Three pairs of rods carry the moving plate of a delta robot, and the gripper hangs under it. Every gram is accelerated at some 20 m/s², so it should be light. Origin on the tool axis, at the height of the balls.
- Rods: three pairs, 120° apart. Ball centres on lines 55 mm from the tool axis, 80 mm apart in each pair.
- Ball studs: collar of 11 mm, seating 20 mm from the ball's centre; inward of it an 8 mm pilot, 3.5 long, and an M6 thread from 11 to 19 mm deep.
- Tool below: ISO 9409-1-31.5-4-M5, with a 20 × 3 mm recess and a 5 mm dowel; face 9 mm below the origin.
- Above: a vacuum fitting with a 12 mm spigot is bonded in the centre.
- Each rod: up to 1,400 N. Payload 3 kg.
- Hosed daily, over food.
- One per robot, 200 robots a year.

Only three pairs of stud seats and a tool flange are needed, so the plate shrinks to a three-spoked star, 12 mm thick. The spokes are 30 mm wide and broaden to 40 at their ends, which puts the ball centres 80 mm apart.

Two rods at 1,400 N bend a spoke with 2,800 N × 34 mm at the hub. On a 30 × 12 mm section that is about 130 MPa, well within 7075. The thickness is set by the 8 mm stud seats, which leave 2 mm of metal above and below.

It is milled from plate, tool flange first. Each pair of seats is bored from both sides of its spoke on one line, with the M6 thread right through. The 40 mm flange stands 3 mm below the spokes. Its M5 and dowel holes are blind, and from top to bottom only the 12 mm centre hole passes through, which the bonded spigot fills. Upper edges are bevelled only 0.3 mm, and the star is anodised. The six faces that take the studs set this size: they end 5.7 mm above the stud's axis, and the 11 mm collar reaches 5.5. With a bevel of 1 mm they would end at 5, and the collar would overhang by 0.5 mm just where a rod's upward pull presses it on.

CAD program (FreeCAD, mm):

```python
"""Platform."""

import math
import FreeCAD as App
import Part
from FreeCAD import Vector

WRIST_R = 55
ELBOW_W = 40
STUD_D = 8
STUD_SEAT = 8
PLATFORM_T, SPOKE_W, SPOKE_END, PLATFORM_HUB_D, SPOKE_BEVEL = 12, 30, 6, 42, 0.3  # the small bevel leaves the studs' 11 mm collars their whole seat
BOSS_SPIGOT_D = 12
TOOL_D, TOOL_PCD, TOOL_RECESS, TOOL_FACE = 40, 31.5, (20, 3), -9  # tool flange ISO 9409-1-31.5-4-M5


def polar(r, angle):
    return r * math.cos(math.radians(angle)), r * math.sin(math.radians(angle))


def ring_of(pcd, count, start=0):
    """Places on a bolt circle."""
    return [polar(pcd / 2, start + 360 * k / count) for k in range(count)]


TOOL_SCREWS, TOOL_DOWEL = ring_of(TOOL_PCD, 4, 45), ring_of(TOOL_PCD, 1)
CENTRE = [(0, 0)]


def drilled(places, d, start, end):
    """Cylinders along Z: plain holes or threads to be taken from a piece, or the tool flange to be added."""
    return [Part.makeCylinder(d / 2, end - start, Vector(x, y, start)) for x, y in places]


def three_times(shape):
    """Copies of a shape, one for each spoke."""
    return [shape.rotated(Vector(0, 0, 0), Vector(0, 0, 1), 120 * k) for k in range(3)]


def stud_seats(x):
    """One thread right through for a pair of studs, and a reamed seat for the pilot of each."""
    thread = Part.makeCylinder(6 / 2, ELBOW_W, Vector(x, -ELBOW_W / 2, 0), Vector(0, 1, 0))
    seats = [Part.makeCylinder(STUD_D / 2, STUD_SEAT, Vector(x, side * ELBOW_W / 2, 0), Vector(0, -side, 0)) for side in (-1, 1)]
    return thread.multiFuse(seats).removeSplitter()


def platform_outline():
    """Three spokes; their ends are ELBOW_W wide, like the blocks that hold the rods' upper ends, so that each rod pair is a true parallelogram."""
    hub = Part.makeCylinder(PLATFORM_HUB_D / 2, PLATFORM_T, Vector(0, 0, -PLATFORM_T / 2))
    side = [(0, SPOKE_W / 2), (WRIST_R - 3 * SPOKE_END, SPOKE_W / 2), (WRIST_R - SPOKE_END, ELBOW_W / 2), (WRIST_R + SPOKE_END, ELBOW_W / 2)]
    corners = [(x, -y) for x, y in side] + side[::-1]
    points = [Vector(x, y, -PLATFORM_T / 2) for x, y in corners]
    spoke = Part.Face(Part.makePolygon(points + points[:1])).extrude(Vector(0, 0, PLATFORM_T))
    outline = hub.multiFuse(three_times(spoke)).removeSplitter()
    # upright edges at the hub and where the spokes begin to widen
    inner = [e for e in outline.Edges
             if abs(e.CenterOfMass.z) < 0.01 and math.hypot(e.CenterOfMass.x, e.CenterOfMass.y) < math.hypot(*side[1]) + 0.1]
    return outline.makeFillet(6, inner)


platform = platform_outline()
platform = platform.makeChamfer(SPOKE_BEVEL, [e for e in platform.Edges if e.CenterOfMass.z > PLATFORM_T / 2 - 0.01])
platform = platform.multiFuse(drilled(CENTRE, TOOL_D, TOOL_FACE, 0)).removeSplitter()
platform = platform.cut([*drilled(CENTRE, TOOL_RECESS[0], TOOL_FACE, TOOL_FACE + TOOL_RECESS[1]),
                         *drilled(CENTRE, BOSS_SPIGOT_D, TOOL_FACE + TOOL_RECESS[1], PLATFORM_T / 2),
                         *drilled(TOOL_SCREWS, 5, TOOL_FACE, TOOL_FACE + 8),
                         *drilled(TOOL_DOWEL, 5, TOOL_FACE, TOOL_FACE + 10)])
platform = platform.cut(three_times(stud_seats(WRIST_R)))

result = platform.removeSplitter()
Part.show(result)
```
